Cover that closes the top of a cart's skirt. Heights are from the ground, plan sizes from the cart's centre.

- Skirt below: 1,000 x 700 mm outside, top edge at 210 mm. Its corners are R110 about (-390, -240) and (390, 240), where guards cover them, and R108 about (390, -240) and (-390, 240).
- Rests on two steel flanges at 225 mm, y ±206 to ±258, with M4 threads at x -250, 0 and 250, y ±241. A steel liner is screwed down on top of it.
- Drops over two bars of the frame, 820 mm apart over their outer faces and 410 mm long.
- At the two R110 corners a scanner's foot comes up through it: a disc of 58 mm radius, centred 60 mm out along the diagonal from the corner's centre, trimmed at 98 mm from that centre, and cut straight 45 mm behind its own.
- Visible, white, knocked by hands and bins; indoors, 10 to 40 °C.
- 200 a year, no budget for moulds in steel.

The edge has to slope round four corners. In sheet steel each corner is a piece of cone to be rolled, welded and dressed. Vacuum forming makes the whole ring at once over one raised tool, which 200 a year can pay for.

The material is ABS, 3 mm thick on top and about 2.85 on the slope, where it stretches. The rim falls 17 mm at 45°, so the part lifts off its tool freely, and a 10 mm radius softens the upper edge. It ends 1 mm above the skirt so as not to ride on it: routing scatters the rim's height by about 0.5 mm, and the play of the flanges' bolts adds another 0.5 mm, so with a gap of 0.3 mm some covers would stand on the skirt.

A router then cuts the openings. The central one is 824 x 444 mm: 2 mm clear of each bar's outer face, yet the cover still lies on the flanges. The scanners get 2 mm all round.

ABS grows more than steel, about 0.7 mm at the outer screws, 347 mm from the centre, over 30 °C, so the M4 screws pass through 6.6 mm holes, which leave 1.3 mm all round.

CAD program (CadQuery, mm):

```python
"""Skirt top; z = 0 lies at the skirt's top edge, 210 mm above the ground."""

import math
import cadquery as cq

CORNER_X = 390
CORNER_Y = 240
SKIRT_Z = 210
SHOULDER_Z = 228
CLEAR = {3: 3.4, 4: 4.5, 5: 5.5, 6: 6.6, 8: 9, 10: 11}  # clearance holes, ISO 273
TOP_T, TOP_SLOPE_T, TOP_R, TOP_BLEND, TOP_OPENING = 3, 2.85, 110, 10, (824, 444, 20)  # the slope thins in forming
TOP_SCREWS, TOP_SCREW_Y, TOP_GAP = (-250, 0, 250), 241, 1  # the gap takes up the routing's scatter and the flanges' play
SCANNER_OUT = 60
SCANNER_FOOT = (58, 4)
SCANNER_BACK = 45
SCANNER_RIM, SCANNER_GAP = 98, 2


def plan(r):
    """The body's outline with corners of radius r."""
    return cq.Sketch().rect(2 * (CORNER_X + r), 2 * (CORNER_Y + r)).vertices().fillet(r).reset()


def scanner_opening(gap, height):
    """The opening round the scanner's foot, at the corner x, y > 0."""
    foot, rim, back = SCANNER_FOOT[0] + gap, SCANNER_RIM + gap, SCANNER_BACK + gap
    back_y = math.sqrt(foot**2 - back**2)
    rim_x = (rim**2 - foot**2 - SCANNER_OUT**2) / (2 * SCANNER_OUT)  # where the foot's circle meets the rim's
    rim_y = math.sqrt(foot**2 - rim_x**2)
    return (
        cq.Workplane("XY")
        .moveTo(-back, -back_y)
        .threePointArc((0, -foot), (rim_x, -rim_y))
        .threePointArc((rim - SCANNER_OUT, 0), (rim_x, rim_y))
        .threePointArc((0, foot), (-back, back_y))
        .close()
        .extrude(height)
        .edges("|Z")
        .fillet(10 + gap)
        .translate((SCANNER_OUT, 0, 0))  # x looks outward
        .rotate((0, 0, 0), (0, 0, 1), 45)
        .translate((CORNER_X, CORNER_Y, 0))
    )


def skirt_top_body(inset, slope_inset, below):
    """The formed shape, inset from its outside, and run on below its rim."""
    rim, rise = TOP_R - slope_inset * math.sqrt(2), SHOULDER_Z - SKIRT_Z - inset
    return (
        cq.Workplane("XY", origin=(0, 0, -below))
        .placeSketch(plan(rim + below))
        .extrude(rise + below, taper=45)
        .faces(">Z")
        .edges()
        .fillet(TOP_BLEND - inset)
    )


outside, inside = skirt_top_body(0, 0, -TOP_GAP), skirt_top_body(TOP_T, TOP_SLOPE_T, 1)
height = SHOULDER_Z - SKIRT_Z

opening = (
    cq.Workplane("XY")
    .rect(TOP_OPENING[0], TOP_OPENING[1])
    .extrude(height)
    .edges("|Z")
    .fillet(TOP_OPENING[2])
)
screws = (
    cq.Workplane("XY")
    .pushPoints([(x, s * TOP_SCREW_Y) for x in TOP_SCREWS for s in (-1, 1)])
    .circle(CLEAR[6] / 2)
    .extrude(height)
)
scanner = scanner_opening(SCANNER_GAP, height)

result = (
    outside.cut(inside)
    .cut(opening)
    .cut(screws)
    .cut(scanner)
    .cut(scanner.rotate((0, 0, 0), (0, 0, 1), 180))
)
```
